Wanted: the right wing length that carries the aileron. Datum: x from the aircraft's middle toward the right tip, y from the leading edge, z from the flat underside. Section: Clark Y, 168 mm chord, 23 mm thick, from x 378 to 526, bonded to neighbours at both ends.

- A 5 mm carbon tube runs through at y 30, z 11.
- The aileron fills the rear up to x 488. It hinges on a 2 mm rod at y 127, z 6.1, has a round nose of 5.95 mm radius and swings 20° each way. The rod enters from the tip.
- A servo on a tray enters from below, x 378 to 422, y 62 to 101, held by 2.2 mm screws at x 400, y 58 and 105.
- A 2 mm locating pin, 8 mm deep, sits in the inboard face at y 116.5, z 6.1.

A 4 g pull-out bends the inboard seam with 1.1 N m. Strong sun. Forty yearly.

The tube ties this panel to its neighbour, so that the 1.1 N m doesn't hang on the glued seam alone. A web and a sleeve, bored 5.3 mm, hold it over the full length.

Cutting out the aileron and the servo's bay opens the shell. A curved wall closes it again in front of the aileron, 0.85 mm at its thinnest, on a 6.6 mm radius that leaves 0.65 mm round the nose. A rib stands at the aileron's outer end, and the hinge rod's 2.3 mm bore runs from there to the tip.

The tray's screws get pads with 1.8 mm pilot holes, 6 mm deep. Pads and pin boss are ramped so that they print without support.

The panel is ASA for the sun, with a 0.85 mm skin, printed standing on its outboard rib so that the aileron's cut-out opens upward.

The part in CadQuery (millimetres):

```python
"""Right outer panel: drawn as the left one, with x toward its tip, then mirrored, so that the finished part lies at negative x."""

import cadquery as cq

SKIN = 0.85  # of the wing, two beads
GLUE = 0.15  # bond line
SLIDE = 0.3  # on the diameter of a printed bore that a tube slides into
FLOOR = 0.3  # a layer to spare at the end of a blind printed bore
PILOT_22 = 1.8
MICRO_W = 12.2
CHORD, THICK, EDGE_T = 168, 23, 1
CLARK_X = (0, 0.4, 1.25, 2.5, 5, 7.5, 10, 15, 20, 30, 40, 50, 60, 70, 80, 90, 95, 100)  # Clark Y, per cent of the chord
CLARK_UP = (3.5, 4.55, 5.45, 6.5, 7.9, 8.85, 9.6, 10.69, 11.36, 11.7, 11.4, 10.52, 9.15, 7.35, 5.22, 2.8, 1.45, 0)
CLARK_LOW = (3.5, 2.6, 1.95, 1.45, 0.9, 0.57, 0.35, 0.09, 0)
AILERON_SEAM = 378
AILERON_END = 488
TIP_X = 526
RIB_T = 0.9
OUTER_SPAR_Y = 30
OUTER_SPAR_Z = 11
OUTER_SPAR_D = 5
CABLE_BAY = (56, 94)
HINGE_Y = 127
HINGE_Z = MICRO_W / 2
HINGE_D = 2
SEAM_PIN, SEAM_PIN_L = (AILERON_SEAM, 116.5), 16  # x, y: with a spar, it sets the twist across its seam
AILERON_GAP = 0.5
BAY_X = (384, 422)
BAY_Y = (62, 101)
TRAY_SCREWS = [(400, 58), (400, 105)]


def block(xs, ys, zs):
    """A box between limits."""
    size = [b - a for a, b in (xs, ys, zs)]
    return cq.Workplane(origin=(xs[0], ys[0], zs[0])).box(*size, centered=False)


def span(middle, size):
    return middle - size / 2, middle + size / 2


def bore(start, way, d, length, lead=0.4):
    """A hole along x, way 1 or -1, with a lead-in chamfer at its mouth."""
    x, y, z = start
    mouth = cq.Solid.makeCone(
        d / 2 + lead + 0.2, d / 2 - 0.2, lead + 0.4, cq.Vector(x - 0.2 * way, y, z), cq.Vector(way, 0, 0)
    )
    return cq.Workplane("YZ", origin=start).circle(d / 2).extrude(way * length).union(cq.Workplane(obj=mouth))


def smooth(points):
    """A spline through the points, and its parameter at each of them."""
    params = [0.0]
    for a, b in zip(points, points[1:]):
        params.append(params[-1] + (b - a).Length)
    return cq.Edge.makeSpline(points, parameters=params), params


def inset(points, wall):
    """The points of an anticlockwise curve, moved inward."""
    curve, params = smooth(points)
    up = cq.Vector(0, 0, 1)
    return [p + up.cross(curve.tangentAt(t, mode="parameter")) * wall for p, t in zip(points, params)]


def wing_section(x, wall=0):
    """Clark Y on its flat underside; with a wall, the room inside it. Its upper and lower curve meet at the nose."""
    k = (THICK - EDGE_T / 3) / max(CLARK_UP)
    upper = [cq.Vector(CHORD * s / 100, k * h + EDGE_T * s / 100, 0) for s, h in zip(CLARK_X, CLARK_UP)]
    points = upper[::-1] + [cq.Vector(CHORD * s / 100, k * h, 0) for s, h in zip(CLARK_X[1:], CLARK_LOW[1:])]
    if wall:
        points = [p for p in inset(points, wall) if p.x < CHORD / 2 or p.y > wall + 0.6]
        points[-1] = cq.Vector(points[-1].x, wall, 0)
    heel = cq.Vector(x, points[0].x, wall)
    points = [cq.Vector(x, p.x, p.y) for p in points]
    curve, params = smooth(points)
    nose = params[min(range(len(points)), key=lambda i: points[i].y)]
    return cq.Wire.assembleEdges(
        [
            curve.trim(params[0], nose),
            curve.trim(nose, params[-1]),
            cq.Edge.makeLine(points[-1], heel),
            cq.Edge.makeLine(heel, points[0]),
        ]
    )


def wing_run(start, end, wall=0):
    """A length of the wing, or of the room inside it."""
    return cq.Workplane(obj=cq.Solid.makeLoft([wing_section(x, wall) for x in (start, end)], True))


def along_wing(y, z, d, end=TIP_X + 1):
    return cq.Workplane("YZ", origin=(0, y, z)).circle(d / 2).extrude(end)


def web(y, end=TIP_X + 1):
    return block((0, end), span(y, SKIN), (-1, THICK))


def rib_window(xs):
    """A rounded window through a rib."""
    return (
        cq.Workplane("YZ", origin=(xs[0], sum(CABLE_BAY) / 2, 9.5))
        .slot2D(CABLE_BAY[1] - CABLE_BAY[0], 13)
        .extrude(xs[1] - xs[0])
    )


def pin_seat(seam, way):
    """Half of a seam pin's hole."""
    x, y = seam
    return bore((x, y, HINGE_Z), way, HINGE_D + GLUE, SEAM_PIN_L / 2 + FLOOR, 0.2)


def outer_panel():
    cove = HINGE_Z + AILERON_GAP
    room = (
        wing_run(AILERON_SEAM - 1, TIP_X - RIB_T, SKIN)
        .cut(web(OUTER_SPAR_Y))
        .cut(along_wing(OUTER_SPAR_Y, OUTER_SPAR_Z, OUTER_SPAR_D + SLIDE + 2 * SKIN))
        .cut(block((0, AILERON_END + RIB_T), (HINGE_Y - cove - SKIN, CHORD), (-1, THICK)))  # false spar along the aileron, and the rib at its end
        .cut(web(HINGE_Y - cove - SKIN / 2))
        .cut(web(HINGE_Y))
        .cut(along_wing(HINGE_Y, HINGE_Z, HINGE_D + SLIDE + 2 * SKIN))
    )
    x, y = SEAM_PIN[0] + SEAM_PIN_L / 2 + 1.5, SEAM_PIN[1] - 2.5  # the seam pin's boss, ramped to print
    room = room.cut(
        cq.Workplane("XY", origin=(0, 0, HINGE_Z))
        .polyline([(0, y), (x, y), (x + 7, y + 6), (0, y + 6)])
        .close()
        .extrude(2.5, both=True)
    )
    for x, y in TRAY_SCREWS:  # screw pads, ramped to print
        room = room.cut(
            cq.Workplane("XZ", origin=(0, y, 0))
            .polyline([(x - 3.5, -1), (x - 3.5, 7), (x + 3.5, 7), (x + 13, -1)])
            .close()
            .extrude(3, both=True)
        )

    return (
        wing_run(AILERON_SEAM, TIP_X)
        .cut(room)
        .cut(along_wing(HINGE_Y, HINGE_Z, 2 * cove, AILERON_END))
        .cut(block((0, AILERON_END), (HINGE_Y - 4.2, CHORD + 1), (-1, THICK)))
        .cut(bore((AILERON_SEAM, OUTER_SPAR_Y, OUTER_SPAR_Z), 1, OUTER_SPAR_D + SLIDE, TIP_X, 0.3))
        .cut(bore((TIP_X, HINGE_Y, HINGE_Z), -1, HINGE_D + SLIDE, TIP_X - AILERON_END + 1))
        .cut(block((AILERON_SEAM - 1, BAY_X[1]), BAY_Y, (-1, 2)))
        .cut(pin_seat(SEAM_PIN, 1))
        .cut(rib_window((TIP_X - RIB_T - 1, TIP_X + 1)))
        .cut(cq.Workplane("XY").pushPoints(TRAY_SCREWS).circle(PILOT_22 / 2).extrude(6))
    )


result = outer_panel().mirror("YZ")
```
